- Carries a levelling rod's pivot clear of the crank that moves it. Datum: the crank's inner face.
- Crank: aluminium, 28 mm thick, with a 19 mm through hole.
- Rod: its middle plane runs 38 mm from the datum. Its bearing spacer, 14 mm across, reaches back 10 mm toward the crank and must be clamped against this part.
- Pivot pin: 10 mm ground shank that enters 12 mm, then 13.5 mm of M8. Pulled up to 8 kN.
- Rod force 670 N, reversing, square to the axis. No play is allowed, and nothing may come loose over goods.
- 80 a year.

The spacer's end fixes the length: 38 less 10 gives a post of 28 mm. I turn it from 7075 bar, 25 mm across, with a shank that fills the crank's whole thickness. At 19.06 mm in a 19 mm hole the shank is pressed in. The shoulder seats on the crank and sets the height.

The rod pulls 38 mm from the crank, so the shank sees 670 N x 38 mm = 25 Nm, or about 39 MPa with the hole in it. That is low for 7075 under reversing load.

The end is bored 10 mm for 13 mm, so the pin's ground shank takes the bending there, and the M8 thread below only pulls. The thread runs to 28 mm and the drill a little deeper, so the pin cannot bottom. A 3 mm chamfer leaves an end face of 19 mm, still wider than the spacer.

The part in FreeCAD (millimetres):

```python
"""Standoff. Its shank is pressed into the bell crank, from z = 0 down."""

import FreeCAD as App
import Part
from FreeCAD import Vector

ROD_W = 179
PITCH = {5: 0.8, 6: 1, 8: 1.25, 10: 1.5, 16: 2}
TAP_DRILL = {5: 4.2, 6: 5, 8: 6.8, 10: 8.5, 16: 14}
LEAD = 0.4  # lead-in of threads and dowel holes
SMALL_EDGE = 0.5
STANDOFF_PRESS = 0.06
HEAD_W = 208
EYE_BEARING = (10, 19, 5)
PIN_D = EYE_BEARING[0]
PAIR = EYE_BEARING[2]
PIN_THREAD = 8
PIN_PILOT = 12  # so deep a link pin's seat stands in its bored hole, which takes the bending
PILOT_ROOM, PIN_HOLE_THREAD = 1, 28
LINK_SPACER_L = 5
OVERHANG = PAIR + LINK_SPACER_L
BRACKET_T, BRACKET_FOOT = 28, 9
LEVER_W = HEAD_W + BRACKET_FOOT + BRACKET_T
CRANK_T = 28
CRANK_W = LEVER_W - CRANK_T
STANDOFF_D, STANDOFF_SHANK, STANDOFF_L = 25, 19, CRANK_W - ROD_W - OVERHANG


def turned(corners):
    """A solid of revolution about z, from its half section (r, z)."""
    points = [Vector(x, 0, z) for x, z in corners]
    face = Part.Face(Part.makePolygon(points + points[:1]))
    return face.revolve(Vector(0, 0, 0), Vector(0, 0, 1), 360)


r, shank = STANDOFF_D / 2, (STANDOFF_SHANK + STANDOFF_PRESS) / 2
pin, thread, drill = PIN_D / 2, PIN_THREAD / 2, TAP_DRILL[PIN_THREAD] / 2
pilot_end = STANDOFF_L - PIN_PILOT - PILOT_ROOM
thread_end = STANDOFF_L - PIN_HOLE_THREAD
drill_end = thread_end - 2 * PITCH[PIN_THREAD]

standoff = turned([
    # outside, from the shank's end up
    (0, -CRANK_T),
    (shank - SMALL_EDGE, -CRANK_T),
    (shank, 1 - CRANK_T),
    (shank, 0),
    (r, 0),
    (r, STANDOFF_L - 3),
    (r - 3, STANDOFF_L),
    # pin hole, from its lead-in down
    (pin + LEAD, STANDOFF_L),
    (pin, STANDOFF_L - LEAD),
    (pin, pilot_end),
    (thread, pilot_end),
    (thread, thread_end),
    (drill, thread_end),
    (drill, drill_end),
    (0, drill_end),
])

result = standoff
Part.show(result)
```
